Above the gas chamber of a stainless cabinet is a dry service compartment. Its floor is the chamber's 1.2 mm ceiling, which must not be pierced. We want one carrier there for the power supply, control board and gas valve, under 1 kg together, built up on the bench and passed in through a rear opening 840 mm wide and 280 mm high.

Datum: the carrier's centre, x along the cabinet's width.
- Ceiling: four welded M4 studs at x = ±320, y = ±92.5 mm. Each has a weld flange 5.5 mm across and 0.8 mm high.
- Supply: two M4 points at x = −282.5 and −217.5, y = 0. It is 79 mm long in y.
- Board, 110 × 80 mm: four M3 standoffs, 100 × 70 mm apart, centred at x = −70.
- Valve: two M4 points at x = 160, y = ±23.

The M4 screws are 8 mm long, through feet 2 mm thick. Units get replaced from above. We build 150 cabinets a year, without press tools.

Since the ceiling can't be drilled, the units screw to a raised deck that stands on the studs. One piece of 1.5 mm 304 sheet does it, laser cut and given four straight bends. It needs no dedicated tool, and no paint against rust.

The deck is 700 × 160 mm, so it passes the 840 mm opening with 140 mm to spare and leaves 40 mm in front of and behind the board. Its long sides fold down and then out into 25 mm feet. These sides also stiffen the deck between studs 640 mm apart.

It stands 20 mm high. The unit screws end 6 mm below its top, 14 mm clear of the ceiling.

The feet have 7 mm holes, which clear the studs' 5.5 mm weld flanges and take up some error in bending and stud position. The sheet is thicker than the 0.8 mm flange, so a washer clamps the foot and not the weld.

Holes of 5.4 and 4.2 mm take self-clinching nuts and standoffs. These stay put when a unit is changed from above.

The part in CadQuery (millimetres):

```python
"""Tray."""

import cadquery as cq

T_RACK = 1.5
BEND_R = 1.5
FLANGE = 25
LOOSE = {3: 3.6, 4: 5, 5: 6, 6: 7}  # clearance holes by thread, with ample play
CLINCH_D, STANDOFF_D = 5.4, 4.2  # shanks of the self-clinching fasteners
TRAY_W = 700
TRAY_D = 160
TRAY_H = 20
TRAY_STUDS = [(x, y * (TRAY_D + FLANGE) / 2) for x in (-320, 320) for y in (-1, 1)]
SUPPLY_X = -250
BOARD_X = -70
VALVE_X = 160
VALVE_PITCH = 46
SUPPLY_PITCH = 65
BOARD_HOLES = (100, 70)


def pair(pitch):
    return -pitch / 2, pitch / 2


UNIT_SCREWS = [(SUPPLY_X + x, 0) for x in pair(SUPPLY_PITCH)] + [(VALVE_X, y) for y in pair(VALVE_PITCH)]
STANDOFFS = [(BOARD_X + x, y) for x in pair(BOARD_HOLES[0]) for y in pair(BOARD_HOLES[1])]

half, foot = TRAY_D / 2, T_RACK - TRAY_H
inner = half - T_RACK
outside = [(-half - FLANGE, foot), (-half, foot), (-half, 0), (half, 0), (half, foot), (half + FLANGE, foot)]
inside = [(half + FLANGE, -TRAY_H), (inner, -TRAY_H), (inner, -T_RACK),
          (-inner, -T_RACK), (-inner, -TRAY_H), (-half - FLANGE, -TRAY_H)]


def at_bend(edge):
    """True for edges at the bends, False for those at the rims of the flanges."""
    return abs(edge.Center().y) < half + FLANGE / 2


result = (
    cq.Workplane("YZ")
    .polyline(outside + inside)
    .close()
    .extrude(TRAY_W / 2, both=True)
    .edges("|X").edges("not (>Z or <Z)").filter(at_bend)
    .fillet(BEND_R)
    .edges("|X").edges(">Z or <Z").filter(at_bend)
    .fillet(BEND_R + T_RACK)
    .copyWorkplane(cq.Workplane("XY"))
    .pushPoints(TRAY_STUDS)
    .hole(LOOSE[6])  # clears the stud's weld flange
    .pushPoints(UNIT_SCREWS)
    .hole(CLINCH_D)
    .pushPoints(STANDOFFS)
    .hole(STANDOFF_D)
)
```
